- The hinge pin for both joints of a prosthetic finger. One design serves all eight joints.
- Datum: the finger's middle plane; sizes run outward to each side.
- Two bronze bushes, 4.00 mm bore, lie from 1.4 to 5.0 mm.
- Two steel ears of the other segment, with 4.00 mm holes, lie from 5.25 to 7.0 mm.
- Swing: about 90° at most, many times a day.
- Worst load: 700 N across the pin at the knuckle, shared by both sides, when 32 N bends the fingertip back.
- It must stay captive, yet come out in a clinic with hand tools. At most 2 mm may project beyond each ear.
- Worn under a glove; some moisture.
- 3,200 a year.

At 3,200 a year, a short round part in free-cutting stainless 303 belongs on an automatic lathe, and 303 stands the damp under a glove.

The outside is 3.96 mm, which gives 0.04 mm of play in the bushes. Each bush carries 350 N on 4 x 3.6 mm, or 24 MPa, modest for bronze.

The barrel is 14 mm long, the width over the ears. It is drilled through and tapped M2.5 for 5.5 mm from each end. Button-head screws, 1.4 mm high, close both ends and keep it captive; with one screw out, it pushes through. The screws go in with medium thread lock, or the swinging could work them loose; two hex keys, one in each end, still undo them.

The threads weaken the section, so bending is checked there. Each ear's 350 N acts about 2.9 mm from the middle of its bush: 1.0 N m, or about 200 MPa with a 2.5 mm hole. An M3 thread would raise that to about 250 MPa. Annealed 303 yields at about 205 to 240 MPa, which leaves next to no margin, so the bar must be ordered cold-drawn, with a proof stress of at least 350 MPa: 1.75 times the worst stress. Chamfers of 0.3 mm lead the barrel through the four holes.

CAD program (CadQuery, mm):

```python
"""Pivot barrel. It lies along z with one end at z = 0, so the finger's middle plane is at z = 7."""

import cadquery as cq

BARREL_D, BARREL_PLAY, FINGER_BARREL, BARREL_TAP, BARREL_CORE = 4, 0.04, 14, 5.5, 2.05


def turned(profile):
    """Revolves (radius, z) corners about z."""
    return cq.Workplane("XZ").polyline(profile).close().revolve(360, (0, 0), (0, 1))


def sleeve(bore, d, length, edge):
    """The profile of a tube with its outer edges chamfered."""
    return [(bore / 2, 0), (d / 2 - edge, 0), (d / 2, edge), (d / 2, length - edge), (d / 2 - edge, length), (bore / 2, length)]


def barrel_profile(length):
    """Tapped M2.5 from both ends."""
    return [*sleeve(2.5, BARREL_D - BARREL_PLAY, length, 0.3), (1.25, length - BARREL_TAP), (BARREL_CORE / 2, length - BARREL_TAP), (BARREL_CORE / 2, BARREL_TAP), (1.25, BARREL_TAP)]


result = turned(barrel_profile(FINGER_BARREL))
```
